A robot arm's cables rise through a fixed steel sleeve in its base. Above the sleeve they are gripped by a part that swings 170° each way at up to 200°/s, so they twist and rub at the sleeve's upper mouth. Please design the lining for that mouth.

The sleeve's mouth is bored 35 H8, 18 mm deep, down to a shoulder where the bore narrows to 34 mm. It has a 0.5 mm lead-in. A rubber cable seal begins 2 mm above the mouth. The harness is pulled through with its plugs on, and the last plug needs a clear bore of 30.3 mm beside the other lines. The place is dry and can't be greased later. The lining must stay put without any other piece to hold it. We need 500 a year.

Cables have to slide here for years without grease, so the bush is acetal, which runs dry and is soft on their jackets. It is a ring, turned from bar; 500 a year wouldn't repay a mould.

The bore is 32 mm, which leaves 0.85 mm all round the last plug's 30.3 mm. Both ends flare to 33.4 mm over 2.5 mm, so a twisting cable never bears on a sharp edge.

Nothing else holds the bush, so it is a press fit: 35.08 mm outside, js8. In the 35 H8 bore that gives between 0.02 and 0.10 mm of grip at 20 °C. That alone wouldn't keep it in place: across 35 mm acetal shrinks about 0.0034 mm more than steel for each degree, so the loosest bush is free at about 14 °C, and the tighter ones slacken over the years. So a ridge runs round the middle of its length, 35.6 mm across and 2 mm wide at its foot. The sleeve's designer is asked for a groove to take it, 35.8 mm across and 2.4 mm wide, centred 9 mm above the shoulder. The ridge's flanks lean at 45°, to ride in over the mouth's lead-in. Going in, the ridge is squeezed by 1.7 %, which acetal stands, and then it snaps out into the groove. A bush that has slackened may turn with the cables, which does no harm, but it can't climb out. The bush's length of 18 mm fills the seat from the shoulder to the mouth, clear of the seal. Both ends taper to 34.4 mm over 0.5 mm to start the pressing. The two ends are alike, so it can't go in the wrong way round.

The part in CadQuery (millimetres):

```python
"""Sleeve bush."""

import cadquery as cq

LEAD = 0.5  # lead-in chamfer of seats and spigots

BUSH_D, BUSH_BORE, BUSH_LENGTH = 35, 32, 18  # acetal, in the upper mouth of the sleeve, where the harness bears
BUSH_GRIP, BUSH_FLARE = 0.08, (1.4, 2.5)  # it is pressed onto a shoulder, under the cable seal; its flare: over the bore, long
RIDGE_D, RIDGE_WIDTH = 35.6, 2  # round its middle, wide at the foot; it snaps into a groove of the sleeve, 35.8 across and 2.4 wide


def half_section(*steps):
    """Half the section of a round piece about Z, from (diameter, z) pairs."""
    return cq.Workplane("XZ").polyline([(d / 2, z) for d, z in steps]).close()


def ring_section(outside, bore):
    return half_section(*outside, *bore[::-1])


RIDGE_FROM, RIDGE_TO = (BUSH_LENGTH - RIDGE_WIDTH) / 2, (BUSH_LENGTH + RIDGE_WIDTH) / 2
RIDGE_RISE = (RIDGE_D - BUSH_D - BUSH_GRIP) / 2  # its flanks lean 45 degrees, like the seat's lead-in
RIDGE = [(BUSH_D + BUSH_GRIP, RIDGE_FROM), (RIDGE_D, RIDGE_FROM + RIDGE_RISE), (RIDGE_D, RIDGE_TO - RIDGE_RISE), (BUSH_D + BUSH_GRIP, RIDGE_TO)]
BUSH_OUTSIDE = [(BUSH_D - 0.6, 0), (BUSH_D + BUSH_GRIP, LEAD), *RIDGE, (BUSH_D + BUSH_GRIP, BUSH_LENGTH - LEAD), (BUSH_D - 0.6, BUSH_LENGTH)]
BUSH_INSIDE = [(BUSH_BORE + BUSH_FLARE[0], 0), (BUSH_BORE, BUSH_FLARE[1]), (BUSH_BORE, BUSH_LENGTH - BUSH_FLARE[1]), (BUSH_BORE + BUSH_FLARE[0], BUSH_LENGTH)]

bush = ring_section(BUSH_OUTSIDE, BUSH_INSIDE).revolve(360, (0, 0, 0), (0, 1, 0))

result = bush
```
